Six screw terminals in a row need an insulating carrier on a circuit board, 20,000 a year. Take the board's top face at the middle of the row as datum.

The terminals are 11.11 mm apart. Each has a 5.7 mm shank, knurled to 6.0 mm, under a 6.8 mm collar whose underside is at height 9. A pin below is soldered into the board by wave, and the assembly is then washed.

Lugs up to 8 mm wide lie on the collars at 10.8 and mustn't turn into the next terminal. On the thickest wire the 7 mm screw head ends at 14.85. A relay case overhangs the rear of the strip at 15.3.

The board's edge is 10.1 mm in front of the row, and a round socket body starts 10.3 mm behind it. The board is 73 mm long.

Each terminal sees 1 N m of torque, a 100 N push, and a 60 N wire pull at height 11.8. Service is at 250 V in a dry cabinet.

Barriers 15 mm high fit between the screw head at 14.85 and the relay case at 15.3. They taper from 2.38 mm at the foot to 1.4 mm at the tip, which leaves 8.9 mm for a lug at the deck and more above it.

The strip is moulded in flame-retardant PBT with 30% glass, a thermoplastic that flows into a hot knurl. Each seat is 5.68 mm in a 3.5 mm deck. At 1 N m its wall carries about 6 MPa in shear. Pockets from below keep the walls near 2 mm, with 0.5° of draft.

The barriers are 17.5 mm deep, so a wire pull tips the strip about a foot 8.75 mm from the row: 60 x 11.8 / 8.75 = 81 N on the pins. Only the barriers' ends touch the board. The 0.5 mm gap between them lets out flux vapour and wash water. Each bay also has a 1.2 mm pit in its front face, which needs a side core.

The model, in build123d:

```python
"""Front strip."""

from math import radians, tan
from build123d import *

DRAFT = 0.5
ON_BASE = (Align.CENTER, Align.CENTER, Align.MIN)
PITCH = 11.11
FRONT_WAYS = (9, 10, 11, 1, 2, 3)
DECK_W, DECK_H = 12.7, 9
BARRIER_W, BARRIER_H, BARRIER_FOOT, BARRIER_TIP, BARRIER_R = 17.5, 15, 2.38, 1.4, 0.6
PIT_D, PIT_DEPTH, PIT_Z = 1.2, 0.6, 5
WALL, DECK_T, POCKET_R = 2, 3.5, 1       # each bay is cored out from below
VENT_W, VENT_H = 13.2, 0.5               # gap between the barriers' feet for flux vapour and wash water
SEAT_D = 5.68
SEAT_CHAMFER = 0.2
bays = len(FRONT_WAYS)

narrowing = 2 * tan(radians(DRAFT))
with BuildPart() as barrier:
    for z, thickness in ((0, BARRIER_FOOT), (DECK_H, BARRIER_FOOT - narrowing * DECK_H), (BARRIER_H, BARRIER_TIP)):
        with BuildSketch(Plane.XY.offset(z)):
            RectangleRounded(thickness, BARRIER_W - narrowing * z, BARRIER_R)
    loft(ruled=True)
    fillet(barrier.edges().group_by(Axis.Z)[-1], 0.9 * BARRIER_R)
with BuildPart() as strip:
    with BuildSketch():
        Rectangle(bays * PITCH, DECK_W)
    extrude(amount=DECK_H, taper=DRAFT)
    with GridLocations(PITCH, 0, bays + 1, 1):
        add(barrier.part)
    with BuildSketch():                                      # pockets
        with GridLocations(PITCH, 0, bays, 1):
            RectangleRounded(PITCH - WALL, DECK_W - 2 * WALL, POCKET_R)
    extrude(amount=DECK_H - DECK_T, taper=DRAFT, mode=Mode.SUBTRACT)
    fillet(strip.edges(Select.LAST).group_by(Axis.Z)[-1], POCKET_R / 2)
    Box((bays + 1) * PITCH, VENT_W, VENT_H, align=ON_BASE, mode=Mode.SUBTRACT)
    with Locations((0, 0, DECK_H)), GridLocations(PITCH, 0, bays, 1):    # seats of the terminals
        CounterSinkHole(SEAT_D / 2, SEAT_D / 2 + SEAT_CHAMFER, counter_sink_angle=90)
    with BuildSketch(Plane.XZ.offset(DECK_W / 2)):           # pits in the front face
        with Locations((0, PIT_Z)), GridLocations(PITCH, 0, bays, 1):
            Circle(PIT_D / 2)
    extrude(amount=-PIT_DEPTH, mode=Mode.SUBTRACT)

result = strip.part
```
